- Closes a small bay for a modem in the front of an outdoor station. The modem, 52 × 22 × 14 mm and 20 g, hangs on its back and comes out with it.
- Datum: the middle of the bay, on the panel's face.
- Bay opening: 56 × 26 mm. A foam seal round it reaches 64.4 × 34.4 mm and needs a flat face all round.
- The panel has four bosses for 2.9 mm tapping screws, on 76 × 36 mm.
- An emergency button's guard begins 44 mm to the left, and an antenna's arm 48 mm to the right.
- The seal may stick, so gloved fingers need a hold once the screws are out.
- Sun, rain and frost.
- 3,000 a year, one per station.

Sunlight and a flat sealing face decide most of this cap. It is moulded in ASA, which stands sunlight, as a plate of 87 × 48 mm and 2.5 mm thick. Its back is flat and carries both the seal and the modem. At 87 mm it keeps 0.5 mm from the button's guard.

The four 3.4 mm holes lie outside the seal, so no screw pierces the sealed area. A raised field of 80 × 28 mm takes the middle of the plate to 3 mm, and stops short of the screw heads.

A rib 4 mm thick and 24 long stands 7 mm above that field, for fingers to pull on. Two small pads with dimples flank it. All raised shapes taper toward the front, so the cap leaves a plain two-part mould parted at its back.

The model, in OpenSCAD:

```openscad
// Service cap. Closes the modem bay.

$fn = 96;

CAP_SIZE = [87, 48];
CAP_SCREWS = [76, 36];
CAP_FIELD = [80, 28];
BOSSES = [-29, 29];

function grid_of(size) = [for (i = [-1, 1], j = [-1, 1]) [i * size[0] / 2, j * size[1] / 2]];

// A drafted solid: a rounded oblong, size across at low and moved in by inset at high.
module stack(size, radius, low, high, inset) {
    hull()
        for (at = grid_of(size - 2 * [radius, radius]))
            translate([at[0], at[1], low])
                cylinder(h = high - low, r1 = radius, r2 = radius - inset);
}

module peg(d, low, high) {
    translate([0, 0, low])
        cylinder(h = high - low, d = d);
}

difference() {
    union() {
        stack(CAP_SIZE, 5, 0, 2.5, 0.6);
        stack(CAP_FIELD, 3, 2, 3, 0.3);
        for (x = BOSSES)
            translate([x, 0, 0])
                stack([14, 15], 2, 2, 4.5, 0.4);
        stack([4, 24], 1.5, 2, 10, 0.6);
    }
    for (at = grid_of(CAP_SCREWS))
        translate(at)
            peg(3.4, -1, 4);
    for (x = BOSSES)
        translate([x, 0, 0])
            peg(4, 2, 5);
}
```
